The propeller's lift, 118 N at most, tries to draw the motor shaft up out of its bearings. At the shaft's lower end this part passes that pull to the inner ring of the lower bearing.

Datum is the lower face of that ring, which has an 8 mm bore and is 11.5 mm outside. The 8 mm shaft ends 0.6 mm above the face and has an M4 thread in its end. An M4 button-head screw, with a head 7.6 mm across and 2.2 mm high, is tightened to 1.5 N m. The bearing's outer ring stands still and starts at 11.9 mm across. Below the face 5 mm is free. Everything but the outer ring spins at up to 5,495 rpm, in an open motor that gets wet. Yearly need: 2,000.

The screw's head is smaller than the bearing's bore, so it needs a washer that bridges the 8 mm hole. Since the shaft stops 0.6 mm short, tightening clamps the inner ring and not the shaft's end.

The outside is 11 mm: it covers most of the inner ring's face and stays 0.45 mm clear of the still outer ring. The bore is 4.3 mm for the M4 screw.

The screw's tension governs the thickness, not the lift: 1.5 / (0.2 × 0.004) = 1,875 N. Round the 8 mm circle a 1.5 mm disc has 38 mm² in shear, so 50 MPa, and the lift adds 3. Stainless 304 takes that and doesn't rust. With the head it stands 3.7 mm tall in 5 mm of room. A flat ring like this is laser-cut from sheet and tumbled.

The model, in FreeCAD:

```python
"""Retainer. It stands on z = 0; its top, at z = 1.5, lies against the inner ring's lower face, the brief's datum."""

import FreeCAD as App
import Part
from FreeCAD import Vector

CLEARANCE = {2: 2.4, 2.5: 2.9, 3: 3.4, 4: 4.3}
SPACER_D = 11
RETAINER_T = 1.5

washer = Part.makeCylinder(SPACER_D / 2, RETAINER_T).cut(Part.makeCylinder(CLEARANCE[4] / 2, RETAINER_T))

result = washer
Part.show(result)
```
